The hollow shaft of a robot joint's motor drives a strain wave gear in front and carries a brake clutch behind. Positions run from its front end:

- 0 to 7 and 82 to 89 mm: ball bearings, 25 mm bore.
- 8 to 18 mm: the gear's wave generator, bore 28 mm with a flat 13 mm from the axis; 2.8 N m at peak.
- 41 to 45 mm: a lip seal for a 30 mm shaft, which keeps grease from the motor.
- 50.5 to 77.5 mm: the motor's magnet ring, bore 51 mm, fitted from the front.
- 92 to 103 mm: a clutch pack, loaded by springs with 228 N and closed by the encoder disc, bore 22 mm, from 95 mm on with a flat 10.4 mm from the axis, held by a DIN 471 ring; 1.9 N m.
- A 17 mm tube stands off-speed inside, right through.
- Speed 2,525 rpm. 4,000 a year.

Everything sits on one axis, so this is one turned piece, stepped down from the magnet seat toward both ends. The magnet ring slides on from the front against a 54 mm collar, and is bonded on a seat of 50.94 mm.

The seal's lip runs on the 30 mm land at π × 0.03 × 42 = 4 m/s. That land and the bearing seats should be hard and smooth, so I take 42CrMo4, hardened and ground after turning.

The bore is 19 mm, which keeps 1 mm between the shaft and the tube inside. At the rear this leaves little wall: 1 mm under the retaining ring's groove and 0.9 mm at the flat. The clutch passes only 1.9 N m, which makes about 3 MPa of shear at the flat. The groove carries only the springs' thrust.

Milled flats drive the wave generator and the clutch pack, so there are no keys. The shaft ends at 104.5 mm, 1.5 mm behind the groove.

CAD program (FreeCAD, mm):

```python
"""Shoulder rotor shaft. Its front end lies at z = -75.5, so a position from that end is z + 75.5."""

import FreeCAD as App
import Part
from FreeCAD import Vector

HEX_WASHER = {3: (6, 0.6), 4: (8, 0.8)}  # ISO 10673 S, captive: diameter, thickness
SPANNER_GAP, CLAMP_RING = {3: 4.7, 4: 5}, {3: 4.4, 4: 5.8}  # an open spanner is 4 thick
FINE = 0.01  # bearing seats and ground shafts
SLIP = 0.04  # pilots, off the spigot
BOND = 0.06  # bonded seats
TIGHT = 0.03  # press fits
LEAD = 0.5  # lead-in chamfers
SEAL_PLATE = 4  # as wide as its lip seal
BEARING_LIP = 1.5  # the rear bearing rests on it, and so takes the gear's thrust
COVER = 2.5
STAR_AT = 6
LINING = 0.5
THRUST_WASHER = 1
SHIM = 0.5
SPRINGS_TOP = STAR_AT - LINING - THRUST_WASHER
DISC_TOP = 12.5
SHAFT_END = DISC_TOP + 1.5

# Shafts, brake, encoders and board. Shoulder and elbow share the large set.
JOURNAL = 25
BEARING_W = 7
TAIL = 22
CAM_SEAT = 28
SEAL_LAND = 30
CLUTCH_FITTED = 2.5  # height of the pack
CLIP_THICK, CLIP_GROOVE = 1.2, 21  # DIN 471
CLIP_SLOT = CLIP_THICK + 0.1
SHAFT_BORE = TAIL - 3
TAIL_AT = SPRINGS_TOP - CLUTCH_FITTED - SHIM
TAIL_FLAT = TAIL / 2 - 0.6
CAM_FLAT = CAM_SEAT / 2 - 1

# The shoulder's frame: z along the axis toward the cap, x along the neck, the origin where the two meet.
OUT = 78  # to the output face
BACK = 15  # to the bulkhead's rear face
SCREW = 4  # thread of coupling and gear screws
SIZE = 25  # strain wave gear
GEAR_W = 24  # outer ring of its crossed roller bearing
HAT = 3.5  # flange of its flexspline
STATOR_L = 23
WINDING = 5.5
ROTOR_BORE = 51
ENGAGED = SCREW + 2  # a coupling screw's thread
PLATE = ENGAGED - HEX_WASHER[SCREW][1]  # keyhole plate
FLANGE_WEB = COVER + BEARING_W
Z_SPLINE = FLANGE_WEB - OUT
Z_CAM = Z_SPLINE + 1
CAM_W = round(0.4 * SIZE)
Z_GEAR = PLATE + SPANNER_GAP[SCREW] + CLAMP_RING[SCREW] - OUT
Z_HAT = Z_GEAR + GEAR_W
Z_SEAT = Z_HAT + HAT + SEAL_PLATE
Z_STATOR = Z_SEAT + WINDING + 2
Z_STATOR_END = Z_STATOR + STATOR_L
Z_BEARING = BACK - BEARING_LIP - BEARING_W


def half_section(points):
    """The face to revolve about z, through (r, z)."""
    return Part.Face(Part.makePolygon([Vector(r, 0, z) for r, z in [*points, points[0]]]))


def ring(inner, outer, low, high):
    """A ring between two radii."""
    height = high - low
    return Part.makeCylinder(outer, height, Vector(0, 0, low)).cut(Part.makeCylinder(inner, height, Vector(0, 0, low)))


def rotor_shaft_outline():
    inner, journal, cam, seal, rotor, tail = SHAFT_BORE / 2, (JOURNAL + FINE) / 2, (CAM_SEAT + TIGHT) / 2, SEAL_LAND / 2, (ROTOR_BORE - BOND) / 2, (TAIL - SLIP) / 2
    front, end, cam_end, magnets, magnets_end = COVER - OUT, BACK + SHAFT_END, Z_CAM + CAM_W, Z_STATOR - 2, Z_STATOR_END + 2
    return [(inner, front), (journal - LEAD, front), (journal, front + LEAD), (journal, Z_SPLINE), (cam - LEAD, Z_SPLINE), (cam, Z_SPLINE + LEAD), (cam, cam_end),
            (seal - 0.4, cam_end), (seal, cam_end + 1.5), (seal, magnets), (rotor - LEAD, magnets), (rotor, magnets + LEAD), (rotor, magnets_end),
            (rotor + 1.5, magnets_end), (rotor + 1.5, magnets_end + 1.5), (journal + 1.2, magnets_end + 1.5), (journal + 1.2, Z_BEARING), (journal, Z_BEARING),
            (journal, BACK + TAIL_AT), (tail, BACK + TAIL_AT), (tail, end - 0.3), (tail - 0.3, end), (inner, end)]


def flat(at, low, high):
    """A shaft's flat, on its +x side."""
    return Part.makeBox(2, 14, high - low, Vector(at, -7, low))


def make_rotor_shaft():
    """Flats drive the wave generator in front, and the thrust washers and the encoder disc behind"""
    shaft = half_section(rotor_shaft_outline()).revolve(Vector(0, 0, 0), Vector(0, 0, 1), 360)
    shaft = shaft.cut(flat(CAM_FLAT, Z_SPLINE, Z_CAM + CAM_W))
    shaft = shaft.cut(flat(TAIL_FLAT, BACK + SPRINGS_TOP - 0.5, BACK + SHAFT_END))
    shaft = shaft.cut(ring(CLIP_GROOVE / 2, TAIL, BACK + DISC_TOP - CLIP_SLOT, BACK + DISC_TOP))  # DIN 471
    return shaft.removeSplitter()


result = make_rotor_shaft()
Part.show(result)
```
